- Job: press a toothed track round its drive pulley from outside, on a pool robot that runs in both directions.
- Its axis lies 50.5 mm from the pulley's. The track's treads reach 34 mm from the pulley's axis. The roller must leave them free, but let them lift no more than 1 mm.
- It turns on a fixed plastic stub, 14 mm across at its tip and 14.4 mm at the chassis wall (x = 0).
- A fixed tube, 13.5 mm inside and 17 mm outside, keeps it on at x = 23.
- The track runs from x = 2 to x = 22 and turns 93° under the roller.
- Track pull: 100 N rated, 207 N at stall. About 100 rpm.
- Chlorinated water and grit, no grease.
- 80,000 a year.

The gap sets the diameter: 50.5 - 34 = 16.5 mm to the treads, so a radius of 16 mm leaves them 0.5 mm.

A track that turns 93° loads the roller with 2 x 207 x sin 46.5° = 300 N at stall. On a 14 mm stub over about 21 mm that is 1 MPa. Plain acetal takes this wet, so no separate bearing is needed.

The bore follows the stub's taper with about 0.15 mm of play a side, enough to let fine grit wash through. The roller is 22 mm long, covers the whole track and keeps 1 mm of end play.

A solid roller would have almost 9 mm of plastic between bore and rim, and would sink out of round. It is cored from the chassis side instead, which leaves a hub, a rim and an outer web of about 2.8 mm each. One straight core does it, with no slides. The outer edge is bevelled.

CAD program (build123d, mm):

```python
"""Guide roller. Z runs outward along its axis; the chassis wall, x = 0 in the brief, lies at z = 180."""

import math
from build123d import *

wall = 2.8
draft = 0.5
track_x = 182
track_w = 20
guide_d = 32
guide_stub_d = 14


def slope(angle):
    return math.tan(math.radians(angle))


def put(shape, spots=((0, 0),), plane=Plane.XY):
    """Adds a feature at each spot of a plane."""
    add([plane.location * Pos(*spot) * shape for spot in spots])


def turned(profile, angle=360):
    """A solid of revolution about Z from (r, z) corners."""
    return Solid.revolve(Face(Wire.make_polygon([(r, 0, z) for r, z in profile])), angle, Axis.Z)


start, end, r, bore = track_x - 1.5, track_x + track_w + 0.5, guide_d / 2, guide_stub_d / 2 + 0.15
lean = (end - start) * slope(draft)
with BuildPart() as roller:
    put(turned([(bore + 0.8, start), (bore + wall, start), (bore + wall + 0.3, end - wall), (r - wall - 0.3, end - wall), (r - wall, start),
                (r, start), (r - lean, end - 0.6), (r - 0.8, end),
                (bore, end), (bore + lean, start + 0.6)]))

result = roller.part
```
